Please design the body of a small double-acting air cylinder, 0.7 MPa, 6,000 a year. Heights run from its rear face.

- Piston seal for a 10 mm bore, 10.2 mm when free, working between 12.9 and 25.1 mm.
- Rear cover: 10.35 mm spigot, 9.6 mm deep. Its cap pulls on two M3 screws, 18 mm apart, entering 4 mm.
- Front rod bush 8 x 4 mm, rear face at 32 mm. The rod is 4 mm.
- Ahead of it: U-cup 7 x 2 mm needing 2.4 mm, disc 9.8 x 0.8 mm, DIN 7993 B 10 snap ring.
- Guide bush 5 x 4 mm, flush in front, 8.8 mm from the axis. Its 2.85 mm rod reaches 16 mm deep.
- Two M5 fittings with 4 mm studs, on one narrow face.
- M3 mounting screws 7 mm behind the front: 11 mm apart through the wide face or 9 mm through the narrow.
- Round 4 mm switches along the wide faces.

Stay within 30 x 20 mm.

Switch grooves along the whole length call for an extrusion: 6063-T6, 24 x 15 mm, with four 4.2 mm grooves whose 3.6 mm mouths keep the switch in. It is sawn to 46 mm, machined and hard anodised, which gives the seal a hard bore.

The rear 12.2 mm is opened to 10.4 mm for the cover. The rear port, at 10 mm, opens there, so the 10.2 mm free seal never meets its edge. The front port at 29.5 mm starts 2.3 mm beyond the seal's travel. Sixty-degree lead-ins protect the seals.

Between seat and groove 1.1 mm of wall remains: 0.7 x 5.2 / 1.1 = 3.3 MPa. Beside the port threads it is 0.7 mm, at 2.5 MPa.

Between rod bush and seal pocket 5.3 mm of metal remains, and the mounting holes cross there. One cuts the 18 mm deep guide hole and lets it breathe. The guide bush leaves 0.7 mm to the outside, so its press fit is light.

CAD program (CadQuery, mm):

```python
"""Cylinder tube."""

import cadquery as cq
from math import copysign, radians, tan

BORE = 10
STROKE = 10
TRAVEL = STROKE + 0.4  # from bumper to bumper, so that no tolerance shortens the stroke
EDGE = 0.2  # broken edges
SEAL_LEAD, SEAL_LEAD_ANGLE = 0.2, 60  # a side, and the whole cone: wherever a seal enters a bore
M3, M3_PITCH, M3_CORE = 3, 0.5, 2.5
M5, M5_PITCH, M5_CORE = 5, 0.8, 4.2
TAP_LEAD, TAP_ROOM = 2, 1.6  # pitches: a bottoming tap's lead beyond the full thread, and the drilled hole beyond the tap
TUBE_W, TUBE_D, TUBE_L = 24, 15, 36 + STROKE
CORNER_R = 0.5
GROOVE_D, GROOVE_MOUTH, GROOVE_LIP_R = 4.2, 3.6, 0.3
GROOVE_X, GROOVE_Y = 6.5, 5.3
MOUNT_D, MOUNT_Z = 3.2, TUBE_L - 7  # for M3 screws to ISO 4762
MOUNT_PITCH_X, MOUNT_PITCH_Y = 11, 9
MOUNT_CBORE_D, MOUNT_CBORE_DEPTH = 6, 5  # for the head of an ISO 4762 M3 screw
PORT_ZS = (10, TUBE_L - 16.5)  # M5 x 0.8 ports to ISO 16030: run out, draw in
PORT_THREAD = 4.5  # full thread for a fitting's 4 mm stud; the core hole runs on into the bore
PORT_TAP = PORT_THREAD + TAP_LEAD * M5_PITCH
SWITCH_HOLE_D = 2.5
SWITCH_HOLES = ((-GROOVE_Y, 23.5), (GROOVE_Y, 15.5))  # y, z
BORE_END_ANGLE = 140
SEAT_D = 10.4  # of the rod cover, in tube and cap; wider than the free piston seal
SEAT_L = PORT_ZS[0] + M5_CORE / 2 + 0.1  # past the rear port, whose edge so never touches that seal
BEARING_D, BEARING_L = 8, 4  # oil-filled bush to ISO 2795
ROD_HOLE_D = 4.2
GUIDE_X = -8.8
GUIDE_HOLE_D, GUIDE_HOLE_L = 4, 18  # breathes through the mounting hole that it cuts
BUSH_D, BUSH_L = 5, 4  # oil-filled bush to ISO 2795
BUSH_PILOT_D, BUSH_PILOT_L = 4.8, BUSH_L + 0.5  # room for the reamer's lead
TIE_PITCH, TIE_THREAD = 18, 4.8  # full thread; the cap's screws enter 4
TIE_TAP = TIE_THREAD + TAP_LEAD * M3_PITCH
TIE_DRILL = TIE_TAP + TAP_ROOM * M3_PITCH
GLAND_D = 10
GLAND_RIM = 0.6
SNAP_GROOVE_D, SNAP_GROOVE_W = 10.8, 0.9  # for a DIN 7993 B 10 ring
RETAINER_L = 0.8
GLAND_L = GLAND_RIM + SNAP_GROOVE_W + RETAINER_L
ROD_SEAL_D = 7
ROD_SEAL_GROOVE_W = 2.4
COVER_L = 9.6
PISTON_LAND = 0.8
PISTON_GROOVE_W = 1.8
MAGNET_L = 2.5
MAGNET_PLAY = 0.1  # the holder bears on the stem, not on the magnet
HOLDER_L = 1
BUMPER_L = 2.5
PISTON_HEAD_L = 2 * PISTON_LAND + PISTON_GROOVE_W
STEM_L = MAGNET_L + MAGNET_PLAY
PISTON_L = PISTON_HEAD_L + STEM_L
BORE_L = COVER_L + 2 * BUMPER_L + PISTON_L + HOLDER_L + TRAVEL
UNDERSIDE = cq.Workplane(cq.Plane(origin=(0, 0, 0), xDir=(1, 0, 0), normal=(0, 0, -1)))


def side_face(x):
    """A face that looks along +x; its own x and y are the piece's y and z."""
    return cq.Workplane("YZ", origin=(x, 0, 0))


def front_face(y):
    """A face that looks along -y; its own x and y are the piece's x and z."""
    return cq.Workplane("XZ", origin=(0, y, 0))


def section(width, depth, length):
    """The extruded section with its four switch grooves."""
    grooves = cq.Workplane("XY").rarray(2 * GROOVE_X, 2 * GROOVE_Y, 2, 2).circle(GROOVE_D / 2).extrude(length)
    mouths = (
        cq.Workplane("XY")
        .rarray(2 * GROOVE_X, depth, 2, 2)
        .rect(GROOVE_MOUTH, depth - 2 * GROOVE_Y)
        .extrude(length)
    )
    return (
        cq.Workplane("XY")
        .rect(width, depth)
        .extrude(length)
        .edges("|Z")
        .fillet(CORNER_R)
        .cut(grooves)
        .cut(mouths)
        .edges("|Z")
        .filter(lambda e: abs(abs(abs(e.Center().x) - GROOVE_X) - GROOVE_MOUTH / 2) < 1e-4)
        .fillet(GROOVE_LIP_R)
    )


def seal_bore(d, mouth, floor):
    """A bore between two heights, with a lead-in for seals at its mouth."""
    lead = copysign(SEAL_LEAD / tan(radians(SEAL_LEAD_ANGLE / 2)), floor - mouth)
    return (
        cq.Workplane("XZ")
        .polyline([(0, mouth), (d / 2 + SEAL_LEAD, mouth), (d / 2, mouth + lead), (d / 2, floor), (0, floor)])
        .close()
        .revolve(360, (0, 0), (0, 1))
    )


tube = section(TUBE_W, TUBE_D, TUBE_L)

# Seat of the rod cover, bore and seat of the rod bearing
funnel = (BORE - BEARING_D) / 2 / tan(radians(BORE_END_ANGLE / 2))
tube = (
    tube.cut(seal_bore(SEAT_D, 0, SEAT_L))
    .cut(seal_bore(BORE, SEAT_L, BORE_L))
    .copyWorkplane(UNDERSIDE)
    .pushPoints([(0, 0)])
    .hole(BEARING_D, BORE_L + BEARING_L)
    .cut(cq.Workplane(obj=cq.Solid.makeCone(BORE / 2, BEARING_D / 2, funnel, cq.Vector(0, 0, BORE_L))))
)

# Threads for the cap's screws
ties = [(-TIE_PITCH / 2, 0), (TIE_PITCH / 2, 0)]
tube = (
    tube.copyWorkplane(UNDERSIDE)
    .pushPoints(ties)
    .cskHole(M3, M3 + 2 * EDGE, 90, TIE_TAP)
    .pushPoints(ties)
    .hole(M3_CORE, TIE_DRILL)
)

# Front gland and the piston rod's way
front = cq.Workplane("XY", origin=(0, 0, TUBE_L))
snap_groove = (
    cq.Workplane("XY", origin=(0, 0, TUBE_L - GLAND_RIM)).circle(SNAP_GROOVE_D / 2).extrude(-SNAP_GROOVE_W)
)
tube = (
    tube.copyWorkplane(front)
    .pushPoints([(0, 0)])
    .cskHole(GLAND_D, GLAND_D + 2 * EDGE, 90, GLAND_L)
    .pushPoints([(0, 0)])
    .hole(ROD_HOLE_D, TUBE_L - BORE_L)
    .cut(snap_groove)
    .cut(seal_bore(ROD_SEAL_D, TUBE_L - GLAND_L, TUBE_L - GLAND_L - ROD_SEAL_GROOVE_W))
)

# The guide rod's way
tube = (
    tube.copyWorkplane(front)
    .pushPoints([(GUIDE_X, 0)])
    .cskHole(BUSH_D, BUSH_D + 2 * EDGE, 90, BUSH_L)
    .pushPoints([(GUIDE_X, 0)])
    .hole(BUSH_PILOT_D, BUSH_PILOT_L)
    .pushPoints([(GUIDE_X, 0)])
    .hole(GUIDE_HOLE_D, GUIDE_HOLE_L)
)

# Narrow face: air ports, mounting holes, switch holes
ports = [(0, z) for z in PORT_ZS]
tube = (
    tube.copyWorkplane(side_face(TUBE_W / 2))
    .pushPoints(ports)
    .cskHole(M5, M5 + 2 * EDGE, 90, PORT_TAP)
    .pushPoints(ports)
    .hole(M5_CORE, TUBE_W / 2)
    .pushPoints([(-MOUNT_PITCH_Y / 2, MOUNT_Z), (MOUNT_PITCH_Y / 2, MOUNT_Z)])
    .hole(MOUNT_D, TUBE_W)
    .pushPoints(SWITCH_HOLES)
    .hole(SWITCH_HOLE_D, TUBE_W / 2 - GROOVE_X)
)

# Wide face: counterbored mounting holes
tube = (
    tube.copyWorkplane(front_face(-TUBE_D / 2))
    .pushPoints([(-MOUNT_PITCH_X / 2, MOUNT_Z), (MOUNT_PITCH_X / 2, MOUNT_Z)])
    .cboreHole(MOUNT_D, MOUNT_CBORE_D, MOUNT_CBORE_DEPTH, TUBE_D)
)

result = tube
```
